- Wall of a spacecraft's drum, round which a folded sail is wound. One drum a year.
- Datum: the drum's axis, and the top of its lower ring as z = 0. The upper ring's underside is at 624 mm. Both rings are 625 mm in outside radius, aluminium.
- Everything below repeats after 90 degrees; angles are for the first quarter.
- Lugs, 36 x 4.76 mm: 0 degrees, z = 285.5.
- Ledges, 36 x 9.53 mm: 3 degrees, z = 462.
- Grommets for 22 mm holes: 4.1 degrees to each side of a lug at its height, and 3 degrees at z = 562.5.
- Cable glands M16: 17 degrees to each side of a lug, z = 310.5.
- Plug sockets M28: 32 degrees, z = 575.5.
- Load: 12 kN along the axis at launch.

A full wall would be a sheet 3.9 m long. Because the fittings repeat each quarter, two half cylinders can be the same piece, each from a blank under 2 m. The seams lie at 45 and 225 degrees, clear of every opening.

All openings are laser-cut in the flat, before the sheet is rolled. The lugs and ledges get slots 0.6 mm longer than their tongues, so these can be pushed through and welded. The glands have 16.5 mm holes and the sockets 28.5 mm.

5052-H32 rolls and welds well. Stress doesn't settle the wall: 12 kN over the 17,100 mm² left at the lugs' height is 0.7 MPa. The 4.76 mm is taken for stiffness between the rings and for sound welds to heavier plate. It costs 15.6 kg a half, which is where a lighter drum would start.

The part in FreeCAD (millimetres):

```python
"""Drum shell."""

import math

import FreeCAD as App
import Part
from FreeCAD import Vector

SAIL_Z = 435  # middle of the wound sail, and the lugs' height, in the craft
PLATE = 9.53
SHELL = 4.76
DECK_Z = 140  # top of the lower deck
UPPER_Z = 789  # underside of the upper deck
DECK_ISOLATOR_T = 6
FLANGE_Z = UPPER_Z - DECK_ISOLATOR_T  # top of the drum
DRUM_R = 625
DRUM_SEAM = 45
DRUM_Z, DRUM_H, DRUM_GAP = DECK_Z + PLATE, FLANGE_Z - DECK_Z - 2 * PLATE, 0.05
LUG_TONGUE_W = 36
LUG_PLAY = 0.15
LUG_SLOT, TETHER_WAY_ANGLE = (LUG_TONGUE_W + 4 * LUG_PLAY, SHELL + LUG_PLAY), 4.1
BUSH_D = 22
GLAND_THREAD = 16
RIM_CABLE_ANGLE = 32
RIM_CABLE_Z = 725
RIM_THREAD = 28
SAIL_CABLE_ANGLE = 17
SAIL_CABLE_Z = SAIL_Z + 25
HOLDER_ANGLE = 3
PERCH_Z = 607
PULLER_LEAD_Z = 712
PERCH_SLOT = (LUG_TONGUE_W + 4 * LUG_PLAY, PLATE + 2 * LUG_PLAY)


def at(r, angle, z=0):
    """A place on a circle about the spin axis: x points outward."""
    turn = App.Placement(Vector(0, 0, 0), App.Rotation(Vector(0, 0, 1), angle))
    return turn * App.Placement(Vector(r, 0, z), App.Rotation())


GRIP_HOLES = [(q + side * SAIL_CABLE_ANGLE, SAIL_CABLE_Z - DRUM_Z) for q in (90, 180) for side in (-1, 1)]
LUG_SLOTS = [(q, SAIL_Z - DRUM_Z) for q in (90, 180)]
DRUM_SLOTS = [*((a, z, LUG_SLOT) for a, z in LUG_SLOTS), *((HOLDER_ANGLE + q, PERCH_Z + PLATE / 2 - DRUM_Z, PERCH_SLOT) for q in (90, 180))]
GROMMET_HOLES = [(q + side * TETHER_WAY_ANGLE, z) for q, z in LUG_SLOTS for side in (-1, 1)]
PULLER_HOLES = [(HOLDER_ANGLE + q, PULLER_LEAD_Z - DRUM_Z) for q in (90, 180)]
RIM_HOLES = [(RIM_CABLE_ANGLE + q, RIM_CABLE_Z - DRUM_Z) for q in (90, 180)]
DRUM_HOLES = [(a, z, d) for holes, d in ((GROMMET_HOLES + PULLER_HOLES, BUSH_D), (GRIP_HOLES, GLAND_THREAD + 0.5), (RIM_HOLES, RIM_THREAD + 0.5))
              for a, z in holes]
DRUM_SPAN = 180 - math.degrees(DRUM_GAP / DRUM_R)


def half_ring(width, height, holes=(), span=DRUM_SPAN):
    """Half of the way round the drum, from its seam: outside it if the width is positive, with holes of (angle, height, diameter)."""
    inner, outer = sorted((DRUM_R, DRUM_R + width))
    ring = Part.makeCylinder(outer, height, Vector(0, 0, 0), Vector(0, 0, 1), span)
    ring = ring.cut(Part.makeCylinder(inner, height))
    ring.rotate(Vector(0, 0, 0), Vector(0, 0, 1), DRUM_SEAM)
    for a, z, d in holes:
        hole = Part.makeCylinder(d / 2, 4 * SHELL, Vector(-2 * SHELL, 0, 0), Vector(1, 0, 0))
        ring = ring.cut(hole.transformed(at(DRUM_R, a, z).toMatrix()))
    return ring


def make_drum_shell():
    shell = half_ring(-SHELL, DRUM_H, DRUM_HOLES)
    for a, z, (width, height) in DRUM_SLOTS:
        slot = Part.makeBox(4 * SHELL, width, height, Vector(-2 * SHELL, -width / 2, -height / 2))
        shell = shell.cut(slot.transformed(at(DRUM_R, a, z).toMatrix()))
    return shell


result = make_drum_shell()
Part.show(result)
```
